- Job: carry the idler bearing at the back of a robot's hip-roll drive, closing a fork whose other cheek is driven.
- Datum: the roll axis, and the plane 1 mm behind the drive's rear face. Distances go outward from that plane.
- Bearing: 25 × 37 × 7 mm, on the drive's journal, starting at the plane.
- Fork base: its end face lies in the plane, 42 to 50 mm below the axis and ±28 mm wide, with M4 threads 45.3 mm below the axis at 0 and ±18 mm.
- Leg sleeve: two bosses bear 9 mm out, 33 mm below the axis at ±18 mm, for M3 screws.
- Hip stay: above the axis, from the plane to 3 mm out, hollowed to a 32 mm radius round the axis. It stands still while the cheek rolls past it, from -15° to 60°.
- Yaw drive: under the fork base. Its flat rear face lies 50 mm below the axis and reaches 8 mm out, under the cheek's foot.
- Loads, if this side takes the whole couple: 1.35 kN along the leg at peak hip pitch, or 0.67 kN sideways at peak yaw.
- 200 a year.

Bearing and sleeve between them set the depth: a 9 mm plate holds the 7 mm bearing and leaves a 2 mm lip behind it, with a 34 mm hole. I mill it from 7075-T6 plate. The seat is cut from the inner side, so the lip stops the bearing from moving outward.

The outline runs from a 56 mm wide foot to a 31 mm radius round the axis, which leaves 12.5 mm of metal round the seat and clears the hip stay by 1 mm.

The sideways load governs the screws. 0.67 kN × 45 mm, over outer screws 36 mm apart, is 0.84 kN each, about 100 MPa in an M4 if friction gives nothing. Their heads are sunk 5 mm, flush with the face or below it. The price is a thin edge, about 0.6 mm, under each recess. The sleeve's two M3 threads go right through.

The foot's underside lies 49.7 mm below the axis, 0.3 mm clear of the yaw drive's rear face. Level with the fork base, at 50 mm, it would have no gap: cut slightly low, it would bear on the drive and load the bearing. I hold its height to ±0.1 mm from the bearing's seat, which leaves 0.2 mm for errors in the fork and the drive.

The model, in build123d:

```python
"""Hip idler cheek. Z is up from the floor. The roll axis lies along X at y = 0, z = 574; the brief's plane is x = -32, and outward is -X."""

import math
from collections import namedtuple
from build123d import *

HIP_ROLL_Z = 574
Drive = namedtuple("Drive", "name motor d length proud flange pilot circle bolt bearing lip clamp back ring module faces rim stator pin stub tie rated peak speed")
LARGE = Drive("Large", "Large", 80, 62, 7, 58, 35, 50, 5, (50, 66, 8), 3.5, (4, 12, 25), 2, 66.5, 0.75, (7.5, 3), 3, (58, 36, 11, 2.5), 6, (25, 7), 35, 25, 70, 860)
SEAT = 0.006
IDLER_BEARINGS = {25: (25, 37, 7), 20: (20, 27, 4)}  # 6805 and 6704
ADD = Mode.ADD
CUT = Mode.SUBTRACT
SKETCH_PLANES = {"x": (Plane.YZ, (1, 0, 0)), "y": (Plane.XZ, (0, 1, 0)), "z": (Plane.XY, (0, 0, 1))}


def facing(point, way, across=None):
    """A place whose Z points that way."""
    return Plane(point, x_dir=across, z_dir=way).location


def closed(bends):
    """A face from bends (start, middle, end), joined by straight lines."""
    edges = []
    for (a, middle, b), (c, _, _) in zip(bends, bends[1:] + bends[:1]):
        if (b - a).length > 1e-6:
            edges.append(Edge.make_three_point_arc(a, middle, b))
        if (c - b).length > 1e-6:
            edges.append(Edge.make_line(b, c))
    return Face(Wire(edges))


def outline(*corners):
    """A polygon through corners (u, v), or (u, v, radius) where it is rounded."""
    points, bends = [Vector(*c[:2]) for c in corners], []
    for k, (corner, p) in enumerate(zip(corners, points)):
        radius = corner[2] if len(corner) > 2 else 0
        a, b = (points[k - 1] - p).normalized(), (points[(k + 1) % len(points)] - p).normalized()
        half = math.radians(a.get_angle(b)) / 2
        reach = radius / math.tan(half)
        bends.append((p + a * reach, p + (a + b).normalized() * (radius / math.sin(half) - radius) if radius else p, p + b * reach))
    return closed(bends)


def belt(*wheels):
    """The outline of a belt laid anticlockwise round circles (u, v, radius); a negative radius is a hollow."""
    normals = [math.atan2(b[1] - a[1], b[0] - a[0]) - math.acos((a[2] - b[2]) / math.dist(a[:2], b[:2])) for a, b in zip(wheels, wheels[1:] + wheels[:1])]
    bends = []
    for k, (u, v, r) in enumerate(wheels):
        start = normals[k - 1]
        sweep = (normals[k] - start) % math.tau if r >= 0 else -((start - normals[k]) % math.tau)
        bends.append(tuple(Vector(u + r * math.cos(start + sweep * t), v + r * math.sin(start + sweep * t)) for t in (0, 0.5, 1)))
    return closed(bends)


def pad(axis, sketch, start, end, mode=ADD):
    plane, way = SKETCH_PLANES[axis]
    extrude(sketch.moved(Pos(Vector(way) * start) * plane.location), amount=end - start, dir=way, mode=mode)


def spun(profile):
    """A profile of (radius, z) turned about Z."""
    return Solid.revolve(outline(*profile).moved(Plane.XZ.location), 360, Axis.Z)


def tube_profile(bore, d, z0, z1):
    return [(bore / 2, z0), (d / 2, z0), (d / 2, z1), (bore / 2, z1)]


def pattern(places, profile, mode=CUT):
    """One turned feature at each place."""
    feature = spun(profile)
    add([feature.moved(place) for place in places], mode=mode)


def drill(places, d, depth):
    pattern(places, tube_profile(0, d, -depth, 0))


def bore(place, d, depth, lead=0.5):
    """A seat with its lead-in chamfer."""
    pattern([place], [(0, 0), (d / 2 + lead, 0), (d / 2, -lead), (d / 2, -depth), (0, -depth)])


Thread = namedtuple("Thread", "pitch clear recess head height key")
METRIC = {2: Thread(0.4, 2.4, 4.4, 3.8, 2, 1.5), 3: Thread(0.5, 3.4, 6, 5.5, 3, 2.5), 4: Thread(0.7, 4.5, 7.6, 7, 4, 3), 5: Thread(0.8, 5.5, 9.2, 8.5, 5, 4), 6: Thread(1, 6.6, 11, 10, 6, 5)}
TAPPING_D = 2.9
TAPPING_PILOT = 2.3
Screws = namedtuple("Screws", "seats size length grip")


def screws(points, way, size, length, grip):
    return Screws([facing(p, way) for p in points], size, length, grip)


def clearance(screws, recess=0, depth=None):
    """Their clearance holes, counterbored for the heads where recess is given."""
    thread = METRIC[round(screws.size)]
    head = [(0, recess), (thread.recess / 2, recess), (thread.recess / 2, 0)] if recess else [(0, 0)]
    depth = depth or screws.grip
    pattern(screws.seats, [*head, (thread.clear / 2, 0), (thread.clear / 2, -depth), (0, -depth)])


def tap(places, size, depth, through=False, flat=False):
    """Tapped holes; a blind one has its drilled run-out, which ends in the drill's point or flat."""
    pitch = METRIC[size].pitch
    core, floor = (size - pitch) / 2, depth + 1.6 * pitch
    run_out = [(0, -depth)] if through else [(core, -depth), (core, -floor), (0, -floor - (0 if flat else core * math.tan(math.radians(20))))]
    pattern(places, [(0, 0), (size / 2, 0), (size / 2, -depth), *run_out])


def mouths(screws):
    """Of the threads or inserts that they go into."""
    return [seat * Pos(0, 0, -screws.grip) for seat in screws.seats]


def tapped(screws, through=None, flat=False):
    """The holes that they screw into: blind, or through a wall of that thickness."""
    depth = screws.length - screws.grip + 1.5 * METRIC[round(screws.size)].pitch
    if screws.size == TAPPING_D:
        drill(mouths(screws), TAPPING_PILOT, depth + 0.5)
    else:
        tap(mouths(screws), screws.size, through or depth, bool(through), flat)


FLIP = Rot(180, 0, 0)


def mounted(point, way, socket):
    """The place of a drive whose output looks one way and whose socket looks another."""
    return facing(point, way, Vector(socket).cross(Vector(way)))


def idler_place(size, face):
    """Of the idler bearing on a drive's rear journal."""
    return face * Pos(0, 0, -size.length - 1) * FLIP


def idler_seat(size, face, thickness):
    _, d, width = IDLER_BEARINGS[size.stub[0]]
    bore(idler_place(size, face) * FLIP, d - SEAT, width)
    drill([idler_place(size, face) * FLIP], d - 3, thickness)


X = Vector(1, 0, 0)
Z = Vector(0, 0, 1)
FORK_TOP, FORK_T, FORK_HALF, HIP_CHEEK = HIP_ROLL_Z - LARGE.d / 2 - 2, 8, 28, 41
FOOT_GAP = 0.3  # from the yaw drive's rear face up to the foot; the foot's height is held to 0.1 either way from the bearing's seat
HIP_ROLL_FACE = mounted((LARGE.length / 2, 0, HIP_ROLL_Z), X, Z)
HIP_CHEEK_SCREWS = screws([(-LARGE.length / 2 - 5, y, FORK_TOP - 3.3) for y in (-18, 0, 18)], -X, 4, 12, 4)
HIP_SLEEVE_SCREWS = screws([(-HIP_CHEEK - 3, y, 541) for y in (-18, 18)], -X, 3, 8, 3)


def hip_cheek_outline():
    foot = FORK_TOP - FORK_T + FOOT_GAP
    return belt((-FORK_HALF, foot, 0), (FORK_HALF, foot, 0), (0, HIP_ROLL_Z, 31))


inner = LARGE.length / 2 + 1
with BuildPart() as cheek:
    pad("x", hip_cheek_outline(), -HIP_CHEEK, -inner)
    idler_seat(LARGE, HIP_ROLL_FACE, HIP_CHEEK - inner)
    clearance(HIP_CHEEK_SCREWS, HIP_CHEEK - inner - HIP_CHEEK_SCREWS.grip)
    tapped(HIP_SLEEVE_SCREWS, through=HIP_CHEEK - inner)

result = cheek.part
```
